- A walking toy figure chews as it goes. This cam, on a shaft turning at 72 rpm in either direction, moves the mouth's lever.
- Two chews a turn, alike both ways round.
- Datum: the shaft's axis and the middle of the cam's seat.
- Seat: round, 3.51 mm over a soft knurl, 8 mm long, between a collar and the next hub.
- Lever: 1.2 mm thick, with a flat face kept on the cam by a light spring, under 1 N. The face stands 3.5 mm from the axis with the mouth open and 6.5 mm with it shut. It reaches 5 mm below the axis and 8 mm above.
- The lever rides on a swaying trunk and shifts 2.8 mm to either side of the middle.
- Another shaft, 3 mm thick, runs 12.35 mm away.
- Yearly need: 50,000.

Two equal lifts a turn, the same in both directions, call for a shape with two axes of symmetry. An ellipse with half axes of 6.5 and 3.5 mm gives the 3 mm stroke directly. It is convex everywhere, so the flat lever never drops into a hollow, and the contact wanders at most 6.5 − 3.5 = 3 mm up or down, which stays on the lever's face.

The width follows from the sway: 1.2 + 2 × 2.8 = 6.8 mm is swept, and 8 mm leaves 0.6 a side while filling the seat.

Pressing and sintering steel gives this profile without any cutting; it is the same all along its axis. The bore is a plain 3.49 mm round. It grips by the shaft's soft knurl, which yields before the brittle sinter can split. A bore drawn at 3.5 mm and left as sintered would have a grip of only 3.51 − 3.5 = 0.01 mm, and can vary by more than that, so some cams would slip. This one is therefore sized in a die after sintering, to limits of 3.48 and 3.50 mm, which give every cam a grip of 0.01 to 0.03 mm on a knurl of 3.51 mm. It has little to hold: the spring's push, under 1 N at no more than 3 mm from the axis. The knurl varies too, so the shaft's designer is asked to keep it between 3.51 and 3.53 mm; the grip is then 0.05 mm at most. The thinnest wall is 3.5 − 1.745 = 1.755 mm.

The part in CadQuery (millimetres):

```python
"""Mouth cam. Its round bore grips by the shaft's soft knurl alone, which gives before the sinter can split.

z = 0 is the cam's end at the next hub, so the middle of the seat lies at z = 4.
The ellipse's long axis is turned 132.6 degrees from x; the places in the figure below serve only to work out this turn.
"""

import math
import cadquery as cq

MID_Y = 1  # the trunk's middle plane
SHOULDER_Z = 147
MODULE = 0.5
CENTRE_EASE = 0.1
SLOW_PINION = 9
SLOW_WHEEL = 40
SLOW_CENTRES = MODULE * (SLOW_PINION + SLOW_WHEEL) / 2 + CENTRE_EASE
TO_ARBOR_2 = 98
TO_CAMSHAFT = 124
MOUTH_BORE_D = 3.49  # sized after sintering, to limits of 3.48 and 3.50; the knurl is 3.51
CRANK_Z = 110
CAM_BASE = 3.5
MOUTH_CAM = (6.5, 3.5)
MOUTH_CAM_W = 8


def polar(r, degrees):
    return cq.Vector(r * math.cos(math.radians(degrees)), r * math.sin(math.radians(degrees)))


CRANK = cq.Vector(MID_Y, CRANK_Z)
SHOULDER = cq.Vector(MID_Y, SHOULDER_Z)
ARBOR_2 = CRANK + polar(SLOW_CENTRES, TO_ARBOR_2)
CAMSHAFT = ARBOR_2 + polar(SLOW_CENTRES, TO_CAMSHAFT)
TO_CAM = math.degrees(math.atan2(CAMSHAFT.y - SHOULDER.y, CAMSHAFT.x - SHOULDER.x))
cam_angle = lambda radius: math.degrees(math.asin(radius / (CAMSHAFT - SHOULDER).Length))
LEVER_WAY = TO_CAM - cam_angle(CAM_BASE)  # degrees; the way another lever on this shaft's cams points at rest
CAM_TURN = LEVER_WAY + 90  # how the shaft is turned in the figure when the ellipse's long axis stands upright, with the mouth open

cam = (
    cq.Workplane("XY")
    .ellipse(*MOUTH_CAM, rotation_angle=90 - CAM_TURN)
    .circle(MOUTH_BORE_D / 2)
    .extrude(MOUTH_CAM_W)
)

result = cam
```
